One small piece holds a robot's wheel on its axle and also holds the soft dome that protects the wheel's end. The hub's outer face is the datum.

- Hub: face 23 mm across with a hexagonal hole, 15.08 mm across flats. The axle's end lies 0.3 mm below the face and has an M5 thread. M5 button heads are 9.5 mm across and 2.75 mm high.
- Dome: its tube has a 20.1 mm bore. A soft inner bead, 18.5 mm across, ends 2.2 mm above the datum and must snap on and pull off by hand.
- The dome's inside lies 18.6 mm above the datum and must be free to crush by 13 mm.
- When the robot falls on its side, the crushed dome presses inward with 7.4 kN.
- Wet, muddy use; 800 a year.

Crush room leaves 18.6 − 13 = 5.6 mm of height, and the cap uses 5 mm. The screw's head sits in a 10 mm counterbore on a 2 mm floor. Its top is then at 4.75 mm, so the dome lands on the cap and not on the screw.

The neck is 18.2 mm across, enough to cover the hexagon's corners at 17.4 mm. It bears on about 63 mm² of the hub, so 7.4 kN gives 117 MPa. That suits 7075-T6, hard anodised against mud and wear.

Above the neck, at 2.2 mm, the head widens to 20 mm. The dome's bead catches under this edge by 0.75 mm a side. From 3 mm upward the head tapers back to 18.2 mm, which spreads the bead as the dome is pushed on.

Every surface is round, so the cap is turned: head, neck and counterbore in one chucking, then the seat is faced.

The part in CadQuery (millimetres):

```python
"""Wheel cap."""

import cadquery as cq

CAP_D, CAP_NECK_D, CAP_NECK, CAP_LAND, CAP_H, CAP_BORE_D, CAP_FLOOR = 20, 18.2, 2.2, 0.8, 5, 10, 2
CLEAR = {1.6: 1.8, 2: 2.4, 2.5: 2.9, 3: 3.4, 4: 4.5, 5: 5.5}


def turned(points):
    """Revolves a half section of (radius, z) about z."""
    return cq.Workplane("XZ").polyline(points).close().revolve(360, (0, 0, 0), (0, 1, 0))


def cap_profile():
    r, neck = CAP_D / 2, CAP_NECK_D / 2
    return [(neck, 0), (neck, CAP_NECK), (r, CAP_NECK), (r, CAP_NECK + CAP_LAND), (neck, CAP_H)]


cap = turned([(CLEAR[5] / 2, 0), *cap_profile(), (CAP_BORE_D / 2, CAP_H), (CAP_BORE_D / 2, CAP_FLOOR), (CLEAR[5] / 2, CAP_FLOOR)])

result = cap
```
